Between two upright plates of a track frame turns a small wheel; this is the fixed axle through it.
- Plates: 3 mm aluminium, inner faces 40 mm apart, with 5.5 mm holes for M5 screws.
- Bearings: two, 8 mm bore, 7 wide, their middles 6.6 mm from the plates. They slide on by hand.
- Load: 500 N across the axle, shared by both bearings.
- The axle must not turn, and it keeps the plates apart.
- Either plate can be taken off alone.
- Rain, wash water and grit; 25,000 a year.

The axle works as a spacer too, so it is a plain bar cut to the plates' 40 mm, with an M5 thread in each end. A screw through each plate clamps it, or a stud and nut at the rear axles' outer ends, and either plate comes off without the other.

It is free-cutting stainless, turned to 7.98 mm so that the bearings slide on. The threads are 12 mm deep, which puts them under the bearings, so the weakest section is a tube of 7.98 by 5. There 250 N × 6.6 mm gives 1,650 N mm, or 39 N/mm², which is low for this steel.

The end chamfers are only 0.4 mm, because the ring that bears on the plate is narrow: about 0.8 mm outside the 5.5 hole. The screws are therefore secured with thread-locker and not pulled up hard.

The model, in CadQuery:

```python
"""Road axle."""

import cadquery as cq

PLATE_GAP = 40
AXLE_D = 7.98
AXLE_TAP = 12

d, length = AXLE_D, PLATE_GAP
axle = (
    cq.Workplane("XY")
    .circle(d / 2)
    .extrude(length)
    .faces("<Z or >Z")
    .edges()
    .chamfer(0.4)
    .faces(">Z")
    .workplane()
    .hole(5, AXLE_TAP)
    .faces("<Z")
    .workplane()
    .hole(5, AXLE_TAP)
)

result = axle
```
